Each rover wheel turns round a fixed tube with the gearmotor inside. Twelve tubes a year; positions are from the tube's inboard end.

- 0 to 20 mm: a leg plate with a 65 mm bore clamps the tube. It slides on from inboard and needs a stop.
- 45 to 55 mm: a 65 × 85 × 10 mm wheel bearing. It slides on from outboard, must float 1 mm each way, and needs an inboard stop.
- Up to 141 mm: a 56 mm gearmotor.
- 141 to 154 mm: the motor cap's 58.44 mm spigot. Its 3 mm flange closes the tube's end. Four M3 threads enter the spigot radially at 147 mm.

The wheel loads the tube with 320 N upwards at 111 mm, and 190 N sideways at the ground, 115 mm below the axis. The motor's 15 N m peak reaction passes from cap to leg. Fine dust surrounds it.

Bearing and motor fix the diameters: the outside must pass a 65 mm bearing, the inside a 56 mm motor. A bore of 58 mm leaves a wall of about 3.4 mm. At the leg the loads make 320 × 91 + 190 × 115 = 51,000 N mm, only 5 MPa in that ring, so strength is no concern.

I turn the tube from 70 mm bar of 6061-T6. The full diameter survives as a collar from 20 to 44 mm. One side stops the leg; the other limits the bearing's float. The bearing seat is 12 mm long and turned 0.02 mm under size, so the inner ring slides on by hand. Beyond it the tube drops to 64.8 mm.

The cap's seat is bored to 58.5 mm in the same chucking as the bearing's seat, which keeps motor and wheel in line. Four countersunk holes sink the M3 heads below the surface, so the bearing passes over them.

The part in OpenSCAD (millimetres):

```openscad
// Motor tube.

$fn = 192;

EDGE = 0.5;  // lead-in chamfer of turned pieces
CLEAR_M3 = 3.4;  // clearance hole, ISO 273

TYRE_U = 238;
DISC_SUNK = 1;
WHEEL_BEARING = [65, 85, 10];
LEG_U = 194;
LEG_T = 20;
LEG_FACE_U = LEG_U + LEG_T;
TUBE_END_U = 348;
TUBE_STOCK = 70;
TUBE_BORE = 58;
TUBE_SEAT = 58.5;
TUBE_SLIP = 64.8;
TUBE_SCREW_AT = 7;
CAP_SPIGOT = 13;
SINK_M3 = 6.7;
HEAD_BELOW = 0.3;
WHEEL_FLOAT = 1;
WHEEL_BEARING_U = TYRE_U + DISC_SUNK;
TUBE_SHOULDER_U = WHEEL_BEARING_U - WHEEL_FLOAT;
TUBE_JOURNAL = WHEEL_BEARING[2] + 2 * WHEEL_FLOAT;
SLIDING = 0.02;

// [diameter, length] of each step, from z = 0 up
TUBE_OUT = [
    [64.96, LEG_T],
    [TUBE_STOCK, TUBE_SHOULDER_U - LEG_FACE_U],
    [WHEEL_BEARING[0] - SLIDING, TUBE_JOURNAL],
    [TUBE_SLIP, TUBE_END_U - TUBE_SHOULDER_U - TUBE_JOURNAL]
];
TUBE_IN = [
    [TUBE_BORE, TUBE_END_U - LEG_U - CAP_SPIGOT - 1],
    [TUBE_SEAT, CAP_SPIGOT + 1]
];

CAP_SCREWS = [0, 90, 180, 270];

// Height at which step k begins
function start_of(rows, k) = k == 0 ? 0 : start_of(rows, k - 1) + rows[k - 1][1];

function length_of(rows) = start_of(rows, len(rows));

// Radial size of the lead-in on step k, on its side toward step j
function lead_in(rows, k, j, way) =
    j < 0 || j >= len(rows) ? EDGE
    : max(0, min(way * (rows[k][0] - rows[j][0]) / 2, EDGE));

function distinct(points) =
    [for (i = [0 : len(points) - 1])
        if (i == 0 || norm(points[i] - points[max(i - 1, 0)]) > 1e-6) points[i]];

function reversed(points) = [for (i = [len(points) - 1 : -1 : 0]) points[i]];

// [radius, z] along one face of a turned piece, with a lead-in on each edge that stands out.
function contour(rows, inside = false) =
    let (way = inside ? -1 : 1)
    distinct([
        for (k = [0 : len(rows) - 1])
            let (
                r = rows[k][0] / 2,
                z = start_of(rows, k),
                top = z + rows[k][1],
                first = lead_in(rows, k, k - 1, way),
                last = lead_in(rows, k, k + 1, way)
            )
            each [
                [r - way * first, z],
                [r, z + (first > 0 ? EDGE : 0)],
                [r, top - (last > 0 ? EDGE : 0)],
                [r - way * last, top]
            ]
    ]);

// A hole along +z from its mouth at z = 0, with the drill's point and a 90 degree countersink.
module drill(d, depth, sink) {
    rotate_extrude()
        polygon([
            [0, -1],
            [sink / 2, -1],
            [sink / 2, 0],
            [d / 2, (sink - d) / 2],
            [d / 2, depth],
            [0, depth + 0.3 * d]
        ]);
}

// Places a hole that runs toward the z axis.
module radial(r, angle, z) {
    rotate([0, 0, angle])
        translate([r, 0, z])
            rotate([0, -90, 0])
                children();
}

difference() {
    rotate_extrude()
        polygon(concat(contour(TUBE_OUT), reversed(contour(TUBE_IN, true))));

    for (angle = CAP_SCREWS)
        radial(TUBE_SLIP / 2, angle, length_of(TUBE_OUT) - TUBE_SCREW_AT)
            drill(CLEAR_M3, 6, SINK_M3 + 2 * HEAD_BELOW);
}
```
